Cover for the top of a lift tower in a laboratory, 500 a year. Datum: top of the tower's head plate z = 0, tower's front face y = 0, centreline x = 0.

- Tower outline: 96 mm wide, 120 mm deep; the front 20 mm is 88 mm wide.
- Threads M3 at z = −6: front and rear at x = ±35, and one more at the rear at x = 0 for a cable clamp.
- The lift's side plates come out of the tower at y = 24 to 28, run forward beside it, and rise to z = −32.
- An energy chain's bracket stands on the cap at z = 15. Two M4 screws at (±12, 73.9) run through into the head plate, and must stay tight.
- Two screws are sunk in the head plate at (±6.5, 80), in counterbores of 8 mm; what stands on the plate must clear these.
- A guard's legs stand beside the tower, with their inner faces at x = ±53. A plate on the lift's head passes the tower's front at y = −7.
- Drips from above must run off outside the tower.
- Visible part, wiped with wet cloths.

This is a closed hood that has to shed drips, so I mould it in one piece in ABS: 2.5 mm walls, 1° draft, rounded top edges. At about 103 × 127 × 57 mm it needs only a small mould.

A moulding of this length scatters by some ±0.3 mm, and a hood that fits the tower closely would jam on it whenever it came out small. At z = 0 the hood is therefore 120.6 mm deep inside, over a tower of 120 mm, which is 0.3 mm of play on every side. That still leaves 1.4 mm to the guard's legs and 3.7 mm to the plate on the lift's head.

The skirt overlaps the tower to z = −42, so water drips off outside. Toward the front its edge steps up by 14 mm to z = −28, which leaves 4 mm over the lift's side plates at the top of their travel. The step is slanted and opens downward, so the mould needs no slide for it.

ABS creeps under a tight screw, so the hood must not carry the clamping force of the chain's bracket. Hollow posts moulded under the roof would be too weak for it: 8.4 mm across, which is all that the counterbores in the head plate leave room for, and with a 5 mm bore, they have 36 mm². An M4 screw at only 1 N m pulls with about 1250 N, so the ABS would carry 35 MPa, close to its yield at some 40 MPa. It would creep, and the screws would come loose. The roof therefore has two 8.2 mm holes, with aluminium tubes in them, 8 mm across, 4.3 mm in the bore and 15 mm long, which stand on the head plate and carry the bracket. They clear the counterbores by 0.2 mm. Silicone sealant closes the gap round each tube, or drips that creep under the bracket would run into the tower. The bracket is plastic too, so whether the screws stay tight still has to be tested.

The five M3 holes lie across the mould's draw. They are drilled afterwards, which is simpler than slides at this volume.

The model, in FreeCAD:

```python
"""Tower cap."""

import math

import FreeCAD as App
import Part
from FreeCAD import Vector

UP = Vector(0, 0, 1)
BACK = Vector(0, 1, 0)
FRONT = Vector(0, -1, 0)
CLEAR = {3: 3.4, 4: 4.5, 5: 5.5, 6: 6.6}  # ISO 273 medium
DRAFT = 1


def both_sides(*points):
    return [(side * x, y) for x, y in points for side in (-1, 1)]


def lean(height):
    """What a drafted wall leans in over this height."""
    return height * math.tan(math.radians(DRAFT))


SWING_Y = 196
PAD_Z = 64
TOWER_Y = 255
TOWER_HALF = 48
TOWER_DEPTH = 120
FOOT_T, PLINTH_H, HEAD_Z, HEAD_T = 10, 8, 498, 12
PROFILE_Z = PAD_Z + FOOT_T
FRONT_SCREW_X, FRONT_SCREW_Z = 35, (PROFILE_Z + PLINTH_H / 2, HEAD_Z + HEAD_T / 2)
CAP_TOP, CAP_EDGE_Z, CAP_STEP_Y, MOULD_WALL = 525, (482, 468), (60, 70), 2.5
CAP_PLAY = 0.42  # a side, at the M3 screws; the draft leaves 0.3 at the head plate's top, for the moulding's scatter
HEAD_BACK = 49
LINK_PITCH = 30
LINK_H = 24
LINK_BEND = 30
CHAIN_PLATE_Y = SWING_Y + HEAD_BACK
CHAIN_R = LINK_PITCH / 2 / math.sin(math.radians(LINK_BEND / 2))
CHAIN_FRONT_Y = CHAIN_PLATE_Y - LINK_H / 2
CHAIN_BACK_Y = CHAIN_FRONT_Y + 2 * CHAIN_R
ANCHOR_SCREWS = both_sides((12, CHAIN_BACK_Y - TOWER_Y - 20))
TUBE_HOLE = 8.2  # for an aluminium tube 8 x 4.3 x 15, which stands on the head plate and carries the chain's bracket; sealed with silicone


def level(points, z):
    return [Vector(x, y, z) for x, y in points]


def holes(points, way, d, depth):
    """Drills that go into a face at these points; way points out of the face."""
    return [Part.makeCylinder(d / 2, depth, p, way * -1) for p in points]


def oblong(x0, x1, y0, y1, radius, z):
    """A rectangle with rounded corners."""
    r = radius
    return Part.Wire([
        Part.makeLine(Vector(x0 + r, y0, z), Vector(x1 - r, y0, z)),
        Part.makeCircle(r, Vector(x1 - r, y0 + r, z), UP, 270, 360),
        Part.makeLine(Vector(x1, y0 + r, z), Vector(x1, y1 - r, z)),
        Part.makeCircle(r, Vector(x1 - r, y1 - r, z), UP, 0, 90),
        Part.makeLine(Vector(x1 - r, y1, z), Vector(x0 + r, y1, z)),
        Part.makeCircle(r, Vector(x0 + r, y1 - r, z), UP, 90, 180),
        Part.makeLine(Vector(x0, y1 - r, z), Vector(x0, y0 + r, z)),
        Part.makeCircle(r, Vector(x0 + r, y0 + r, z), UP, 180, 270),
    ])


def on_front(y, z):
    return [Vector(x, y, z) for x in (-FRONT_SCREW_X, FRONT_SCREW_X)]


def cap_body(inset=0):
    """Origin at its lowest edge; with an inset, the room inside."""
    grow = MOULD_WALL + lean(FRONT_SCREW_Z[1] - CAP_EDGE_Z[1]) + CAP_PLAY - inset
    height = CAP_TOP - CAP_EDGE_Z[1] - inset
    sections = []
    for z in (0, height):
        g = grow - lean(z)
        sections.append(oblong(-TOWER_HALF - g, TOWER_HALF + g, -g, TOWER_DEPTH + g, 4.5 - inset - lean(z), z))
    body = Part.makeLoft(sections, True, True)
    top_edges = [e for e in body.Edges if e.CenterOfMass.z > height - 0.01]
    return body.makeFillet(3.3 - inset, top_edges)


def cap_step():
    """What the cap's edge leaves free for the lift's side plates."""
    rise = CAP_EDGE_Z[0] - CAP_EDGE_Z[1]
    half = TOWER_HALF + 30
    points = [(-30, 0), (CAP_STEP_Y[1], 0), (CAP_STEP_Y[0], rise), (-30, rise), (-30, 0)]
    profile = Part.makePolygon([Vector(-half, y, z) for y, z in points])
    return Part.Face(profile).extrude(Vector(2 * half, 0, 0))


drilled = True

top = CAP_TOP - CAP_EDGE_Z[1]
cap = cap_body().cut(cap_body(MOULD_WALL)).cut(cap_step())
drills = holes(level(ANCHOR_SCREWS, top), UP, TUBE_HOLE, MOULD_WALL)
if drilled:
    height = FRONT_SCREW_Z[1] - CAP_EDGE_Z[1]
    drills += holes(on_front(-5, height), FRONT, CLEAR[3], 8)
    drills += holes(on_front(TOWER_DEPTH + 5, height) + [Vector(0, TOWER_DEPTH + 5, height)], BACK, CLEAR[3], 8)
for drill in drills:
    cap = cap.cut(drill)

result = cap.removeSplitter()
Part.show(result)
```
